A feed mill presses gritty grain meal, at up to 95 °C, through a turning plate to make 3 mm pellets. Design that plate; 3,000 are needed a year.

Sizes are from the shaft axis:
- Shaft 30 h6, shoulder fillet up to R1; key 8 x 7 over the full thickness, its top at 18 mm radius.
- Shoulder and nut: 45 mm diameter, for plates 20 to 30 mm thick.
- Two M8 puller screws, 20.5 mm either side of the axis, at any angle to the key.
- Two rollers sweep 50 to 140 mm diameter, 0.1 mm clear of the top. Each presses with 10 kN at 50 mm radius.
- Torque 120 N m, 300 N m at stall.
- Casing 152 mm inside, with at least 0.75 mm clearance all round.
- Mass under 3 kg.
- Life of at least 25 tonnes of feed; nothing that flakes into it.

Grit calls for a hard skin, while the stall torque and the thin webs at the puller threads call for tough metal. Case-hardening steel 20MnCr5 gives both if the bore and threads are masked. The disc is turned from sawn bar, drilled, broached, hardened and ground.

At 25 mm thick, the channels keep 22.4 mm of straight bore, 7.5 diameters, within the 5 to 8 that grain feed usually needs. There are 492 on a 5.3 mm triangular grid. Their 2.3 mm walls keep a thin tough core between the hard layers.

Cones with 4.5 mm mouths leave 0.8 mm lands, so little meal is crushed on flat steel. Both faces have them, so a worn plate turns over. All 492 channels are coned at 60°, since even one plain inlet would leave 1.55 mm lands between it and its neighbours, nearly twice as wide.

The hexagonal hub keeps every mouth at least 25.3 mm from the axis, clear of the nut. The puller holes sit at right angles to the keyway, since in line one would break into it. They leave a 1.5 mm web to the bore. The 149.8 mm rim clears the casing by 1.1 mm.

The part in CadQuery (millimetres):

```python
"""Die."""

from math import cos, hypot, radians, tan
import cadquery as cq

NOMINAL_D = 150
DIE_D = NOMINAL_D - 0.2  # stays within +0/-0.3 when it grows in the quench
THICKNESS = 25
RIM_CHAMFER = 0.5
BORE_D = 30
BORE_CHAMFER = 1  # either face seats on a shaft shoulder with a fillet up to R1
KEY_PLAY = 0.07  # middle of D10, which outlasts the quench
KEY_W = 8 + KEY_PLAY
KEY_DEPTH = 3.3
KEY_ROOT_R = 0.5  # twice the standard's, against quench cracks; clears the key's chamfer
KEY_REACH = BORE_D / 2 + KEY_DEPTH
PULLER_D = 8
PULLER_MOUTH_D = 8.4  # 90 degree lead-in on both faces
PULLER_SPAN = 41  # leaves a web of 1.5 between thread and bore
PULLERS = [(0, side * PULLER_SPAN / 2) for side in (1, -1)]
CHANNEL_D = 3
MOUTH_D = 4.5
CONE_ANGLE = 60  # included
CONE_DEPTH = (MOUTH_D - CHANNEL_D) / 2 / tan(radians(CONE_ANGLE / 2))
PITCH = 5.3
HUB_SIDE = 6  # pitches along a side of the hub
FIELD_D = 134  # the channels' centres lie within this circle


def grid_point(column, row):
    return column * PITCH * cos(radians(30)), (row + column / 2) * PITCH


STEPS = range(-int(FIELD_D / PITCH), int(FIELD_D / PITCH) + 1)
CHANNELS = [grid_point(column, row) for column in STEPS for row in STEPS
            if max(abs(column), abs(row), abs(column + row)) >= HUB_SIDE
            and hypot(*grid_point(column, row)) <= FIELD_D / 2]

# One channel: inlet cone, working bore and outlet cone
channel = (
    cq.Workplane("XZ")
    .polyline([
        (0, 0),
        (MOUTH_D / 2, 0),  # outlet like the inlet, so that a worn die turns over
        (CHANNEL_D / 2, CONE_DEPTH),
        (CHANNEL_D / 2, THICKNESS - CONE_DEPTH),
        (MOUTH_D / 2, THICKNESS),
        (0, THICKNESS),
    ])
    .close()
    .revolve(360, (0, 0, 0), (0, 1, 0))
)

# Disc and bore
die = (
    cq.Workplane("XY")
    .circle(DIE_D / 2)
    .circle(BORE_D / 2)
    .extrude(THICKNESS)
    .edges(cq.selectors.RadiusNthSelector(-1))
    .chamfer(RIM_CHAMFER)
    .edges(cq.selectors.RadiusNthSelector(0))
    .chamfer(BORE_CHAMFER)
)

# Keyway
keyway = (
    cq.Workplane("XY")
    .box(KEY_REACH, KEY_W, THICKNESS, centered=(False, True, False))
    .edges("|Z")
    .fillet(KEY_ROOT_R)
)
die = die.cut(keyway)

# Puller holes
die = (
    die.faces(">Z")
    .workplane(origin=(0, 0, THICKNESS))
    .pushPoints(PULLERS)
    .hole(PULLER_D)
    .edges(cq.selectors.RadiusNthSelector(1))  # the keyway's root radii are smaller
    .chamfer((PULLER_MOUTH_D - PULLER_D) / 2)
)

# Channels
channels = (
    cq.Workplane("XY")
    .pushPoints(CHANNELS)
    .eachpoint(lambda loc: channel.val().moved(loc))
)
result = die.cut(channels)
```
